Please design the core of a liquid cold plate. It leads 1.5 l/min of glycol water from port (8.5, -16) through a fin block to port (8.5, 20), and over regulators at both ends. Proof pressure is 10.5 bar. Millimetres from the middle of the four spring screws, with z 0 at its top; x lengthwise.

- Fin block: 60.5 x 56, flow along y, tips 4.2 above the rim of its 72 x 76 plate; plate's underside at z -15.
- Flush 2 mm cover; port spigots 11 across, down to z -3.
- Spring screws, 5 mm, at (±51, ±19): 185 N each on 11 mm washers. Clips and washers, 11 across, withdraw into the underside.
- Studs, 5 mm, at (±38.5, ±40), to z -4.
- Tray: 161 x 96 inside, plus an 8 mm nose at -x; narrower below z -5.5, corners cut back; floor z -12. M3 screws at (±51, ±33.5).
- Pins, 3 mm, at (-41, 12) and (41, -26), 7.5 deep.
- 7 mm drivers pass at (±51, ±43).
- Shipping-cover latches at both ends.

The body must conduct heat and survive coolant, so it is copper, forged near its shape and milled on both sides. Cover and fin plate are brazed on; pin holes and threads follow brazing.

Coolant leaves the fins at two risers and splits into 5 x 3.5 mm galleries, one round each end. Each half runs at 12,500 / 17.5 = 0.71 m/s. The feeds at the ports are 12 mm wide, to clear the 11 mm spigots. A 3 mm wall parts supply from return and carries the braze.

The fin chamber leaves a 6 mm header at each end of the fins. Its roof is 1.45 mm below the galleries. Across a 12 mm feed that web sees 36 MPa at proof pressure, against about 60 MPa yield for soft copper.

Screw holes are 5.8 mm, giving 0.4 mm of float. Two channels, 12 mm wide and 3 mm deep, take the clips. U notches 9.5 mm wide pass the drivers. Below z -5 the outline is set in 1.5 mm to clear the tray's thicker wall, and stepped slots take the latches.

The part in FreeCAD (millimetres):

```python
"""Body. The frame is the tray that holds it."""

import FreeCAD as App
import Part
from FreeCAD import Vector
from math import radians, sin, tan

BODY_X, BODY_Y, CORNER_R = 80.25, 47.75, 1.5  # half sizes; with the frame, within the OAM module's width of 102
NOSE_X, NOSE_Y, NOSE_ANGLE, INSIDE_R = -88.25, 27, 30, 3.5  # the nose alone passes the module's length of 165 or 170
BODY_T, UPPER_T, SET_IN = 12, 5, 1.5  # the lower part is set in, clear of the frame's wall
STEP_NOSE_X, STEP_X, STEP_FRONT_Y, STEP_REAR_Y = -72, 71, -36.5, 40.5  # the stepped corners
SCREW_X, SCREW_Y = 51, 19
SCREW_HOLE, CHANNEL_W, CHANNEL_H = 5.8, 12, 3  # the load screws float 0.4; their clips rise into two channels
NOTCH_W, NOTCH_Y, NOTCH_R = 9.5, 43, 2  # a driver's way to the four M3.5 screws of the OAM module
LATCH_W, LATCH_IN, LATCH_DEPTH, LATCH_GAP, LATCH_R = 6.5, 3, 2, 1.5, 1.2
LATCH_Y, LATCH_NOSE_Y = 42, 40.5
COVER_X, COVER_Y, COVER_R, COVER_INSIDE_R = 78, 45.75, 3.5, 1.5
COVER_STEP_X, COVER_STEP_Y, COVER_WING_X, COVER_NOSE_X, COVER_NOSE_Y = 72.5, 38.5, -74.5, -86, 26
BAY_W = 13.5  # the cover keeps clear of the load screws
COVER_T, COVER_PLAY, BRAZE_GAP = 2, 0.2, 0.1  # play at the sides only locates: the flat laps carry the foil, and seal
PORT_X, SUPPLY_Y, RETURN_Y = 8.5, -16, 20
BOSS_X = 38.5
BOSS_Y = 40
BOSS_D = 5
BOSS_SUNK = 4
FIN_T, FIN_H, FIN_L, FIN_COUNT = 0.2, 4, 56, 110
FIN_GAP = 0.35  # the tips are brazed to the body, and filler would wick into a finer gap
BASE_L, BASE_W, BASE_T, BASE_R, BASE_SEAT = 72, 76, 4, 4, 0.8
BASE_RIM, TIP_GAP = 3.8, 0.05  # rim and tips are cut together after skiving; the rim seats first, and foil fills the gap
HEADER_W, FEED_W, GALLERY_W, GALLERY_H, GALLERY_R = 6, 12, 5, 3.5, 4
RISER_X, RISER_L, NECK_Y, WING_INNER_X, WING_OUTER_X, WING_Y = 21, 10, 4.5, 63.5, 72, 29.5
FIX_D = 3
FIX_Y, FIX_HOLE = 33.5, (FIX_D, 7, 2.5, 8.5)  # clear of the bars that the load screws enter; two diameters of thread in the soft copper
PIN_D = 3
PINS, PIN_SEAT = [(-41, 12), (41, -26)], 7.5  # driven to the floor; unequal, so that the plate fits one way only
FIN_PITCH = FIN_T + FIN_GAP
CHAMBER_L, CHAMBER_W = FIN_COUNT * FIN_PITCH + FIN_GAP, FIN_L + 2 * HEADER_W
CHAMBER_H, HEADER_Y = BASE_SEAT + BASE_T - BASE_RIM + FIN_H + TIP_GAP, (FIN_L + HEADER_W) / 2
SCREWS = [(x, y) for x in (-SCREW_X, SCREW_X) for y in (-SCREW_Y, SCREW_Y)]
FIXINGS = [(x, y) for x in (-SCREW_X, SCREW_X) for y in (-FIX_Y, FIX_Y)]
BOSSES = [(x, y) for x in (-BOSS_X, BOSS_X) for y in (-BOSS_Y, BOSS_Y)]
LATCHES = [(x, side * y) for x, y in ((BODY_X, LATCH_Y), (-BODY_X, LATCH_NOSE_Y)) for side in (-1, 1)]
RISERS = [(PORT_X, -HEADER_Y), (-RISER_X, HEADER_Y), (RISER_X, HEADER_Y)]  # down before the fins, up behind them
FEEDS = [(SUPPLY_Y, -FIN_L / 2), (-NECK_Y + (FEED_W - GALLERY_W) / 2, RETURN_Y)]  # supply to its riser; gallery to return
DRILL_POINT = tan(radians(90 - 118 / 2))


def rounded(corners, closed=False):
    """An open line through corners (x, y, radius), each rounded to its radius; closed: with its ends joined."""
    edges = []
    for i, (x, y, radius) in enumerate(corners):
        corner = Vector(x, y, 0)
        before, after = corners[i - 1], corners[(i + 1) % len(corners)]
        back = (Vector(before[0], before[1], 0) - corner).normalize()
        ahead = (Vector(after[0], after[1], 0) - corner).normalize()
        half = back.getAngle(ahead) / 2
        start = corner + back * (radius / tan(half))
        end = corner + ahead * (radius / tan(half))
        middle = corner + (back + ahead).normalize() * (radius / sin(half) - radius)
        if i:
            edges.append(Part.LineSegment(last, start).toShape())
        else:
            first = start
        if radius:
            edges.append(Part.Arc(start, middle, end).toShape())
        last = end
    if closed:
        edges.append(Part.LineSegment(last, first).toShape())
    return Part.Wire(edges)


def block(length, width, height, radius):
    """A block on z = 0, centred in x and y, with its upright edges rounded."""
    x, y = length / 2, width / 2
    corners = [(x, -y, radius), (x, y, radius), (-x, y, radius), (-x, -y, radius)]
    return Part.Face(rounded(corners, closed=True)).extrude(Vector(0, 0, height))


def slot(start, end, width, height):
    """An upright slot, its round ends centred on start and end."""
    along = (end - start).normalize() * (width / 2)
    side = Vector(-along.y, along.x, 0)
    outline = Part.Wire([
        Part.LineSegment(start - side, end - side).toShape(),
        Part.Arc(end - side, end + along, end + side).toShape(),
        Part.LineSegment(end + side, start + side).toShape(),
        Part.Arc(start + side, start - along, start - side).toShape(),
    ])
    return Part.Face(outline).extrude(Vector(0, 0, height))


def plan(grow, radius, stepped=False):
    """Corners of the outline that body and frame share, grown outward; stepped: with the corners cut back."""
    x, y, nose, inside = BODY_X + grow, BODY_Y + grow, NOSE_X - grow, INSIDE_R - grow
    nose_y = NOSE_Y + grow * tan(radians(45 - NOSE_ANGLE / 2))
    shoulder = STEP_NOSE_X - grow if stepped else -x
    flank_y = nose_y + (shoulder - nose) * tan(radians(NOSE_ANGLE))
    rear = [(shoulder, y, radius), (shoulder, flank_y, inside), (nose, nose_y, radius)]
    front = [(a, -b, r) for a, b, r in reversed(rear)]
    if not stepped:
        return [(x, -y, radius), (x, y, radius), *rear, *front]
    step, y0, y1 = STEP_X + grow, STEP_FRONT_Y - grow, STEP_REAR_Y + grow
    end = [(step, -y, radius), (step, y0, inside), (x, y0, radius), (x, y1, radius), (step, y1, inside), (step, y, radius)]
    return [*end, *rear, *front]


def with_bays(corners, edge_y, middle_y, width, radius, thickness):
    """A plate from z = 0 down, with four U-shaped bays in line with the load screws, their mouths rounded."""
    bays = [
        slot(Vector(x, side * middle_y, 0), Vector(x, side * (edge_y + width), 0), width, -thickness)
        for x in (-SCREW_X, SCREW_X) for side in (-1, 1)
    ]

    def at_mouth(edge):
        c = edge.CenterOfMass
        upright = abs(c.z + thickness / 2) < 0.01
        return upright and abs(c.y) > edge_y - 0.01 and abs(abs(c.x) - SCREW_X) < width / 2 + 0.01

    plate = Part.Face(rounded(corners, closed=True)).extrude(Vector(0, 0, -thickness)).cut(bays)
    return plate.makeFillet(radius, [edge for edge in plate.Edges if at_mouth(edge)])


def body_plate(thickness, lower=False):
    grow = -SET_IN if lower else 0
    return with_bays(plan(grow, CORNER_R, lower), BODY_Y + grow, NOTCH_Y, NOTCH_W, NOTCH_R, thickness)


def cover_plate():
    flank_y = COVER_NOSE_Y + (COVER_WING_X - COVER_NOSE_X) * tan(radians(NOSE_ANGLE))
    rear = [(COVER_X, COVER_STEP_Y, COVER_R), (COVER_STEP_X, COVER_STEP_Y, COVER_INSIDE_R), (COVER_STEP_X, COVER_Y, COVER_R),
            (COVER_WING_X, COVER_Y, COVER_R), (COVER_WING_X, flank_y, COVER_INSIDE_R), (COVER_NOSE_X, COVER_NOSE_Y, COVER_R)]
    return with_bays(rear + [(x, -y, r) for x, y, r in reversed(rear)], COVER_Y, SCREW_Y, BAY_W, COVER_R, COVER_T)


def gallery_line():
    """From each rear riser round one wing, over the regulators, and back to the middle."""
    bends = [(RISER_X, NECK_Y), (WING_INNER_X, NECK_Y), (WING_INNER_X, WING_Y), (WING_OUTER_X, WING_Y),
             (WING_OUTER_X, -WING_Y), (WING_INNER_X, -WING_Y), (WING_INNER_X, -NECK_Y)]
    half = [(RISER_X, HEADER_Y, 0)] + [(x, y, GALLERY_R) for x, y in bends]
    return rounded(half + [(-x, y, r) for x, y, r in reversed(half)])


def blind_hole(d, depth, drill_d, drill_depth):
    """A tapped hole from z = 0 up, with the drilled hole and its point beyond."""
    thread = Part.makeCylinder(d / 2, depth)
    drilled = Part.makeCylinder(drill_d / 2, drill_depth)
    point = Part.makeCone(drill_d / 2, 0, drill_d / 2 * DRILL_POINT, Vector(0, 0, drill_depth))
    return thread.multiFuse([drilled, point])


body = body_plate(UPPER_T).fuse(body_plate(BODY_T - UPPER_T, lower=True).translated(Vector(0, 0, -UPPER_T)))

for reach, depth in ((LATCH_IN, LATCH_DEPTH), (LATCH_GAP, UPPER_T)):  # slots with a ledge, for a shipping cover's latches
    body = body.cut([block(2 * reach, LATCH_W, -depth, LATCH_R).translated(Vector(x, y, 0)) for x, y in LATCHES])

# the cover's seat
cover_top = max(cover_plate().Faces, key=lambda face: face.CenterOfMass.z)
cover_seat = Part.Face(cover_top.OuterWire.makeOffset2D(COVER_PLAY))
body = body.cut(cover_seat.extrude(Vector(0, 0, -COVER_T)))

# galleries
gallery = Part.Face(gallery_line().makeOffset2D(GALLERY_W / 2))
body = body.cut(gallery.extrude(Vector(0, 0, -GALLERY_H)).translated(Vector(0, 0, -COVER_T)))
for y0, y1 in FEEDS:
    body = body.cut(slot(Vector(PORT_X, y0, -COVER_T), Vector(PORT_X, y1, -COVER_T), FEED_W, -GALLERY_H))
riser_reach = (RISER_L - GALLERY_W) / 2
for x, y in RISERS:
    body = body.cut(slot(Vector(x - riser_reach, y, 0), Vector(x + riser_reach, y, 0), GALLERY_W, -BODY_T))

# the base's seat
base_seat = block(BASE_L + 2 * BRAZE_GAP, BASE_W + 2 * BRAZE_GAP, BASE_SEAT, BASE_R + BRAZE_GAP)
body = body.cut(base_seat.translated(Vector(0, 0, -BODY_T)))

# fin chamber, with a header at each end of the fins
body = body.cut(block(CHAMBER_L, CHAMBER_W, CHAMBER_H, BASE_R).translated(Vector(0, 0, -BODY_T)))

# channels for the clips
for x in (-SCREW_X, SCREW_X):
    body = body.cut(slot(Vector(x, -SCREW_Y, -BODY_T), Vector(x, SCREW_Y, -BODY_T), CHANNEL_W, CHANNEL_H))

body = body.cut([Part.makeCylinder(SCREW_HOLE / 2, BODY_T, Vector(x, y, -BODY_T)) for x, y in SCREWS])
body = body.cut([Part.makeCylinder(BOSS_D / 2 + BRAZE_GAP, BOSS_SUNK, Vector(x, y, -BOSS_SUNK)) for x, y in BOSSES])
for x, y in FIXINGS:
    body = body.cut(blind_hole(*FIX_HOLE).translated(Vector(x, y, -BODY_T)))
body = body.cut([Part.makeCylinder(PIN_D / 2, PIN_SEAT, Vector(x, y, -BODY_T)) for x, y in PINS])

result = body.removeSplitter()
Part.show(result)
```
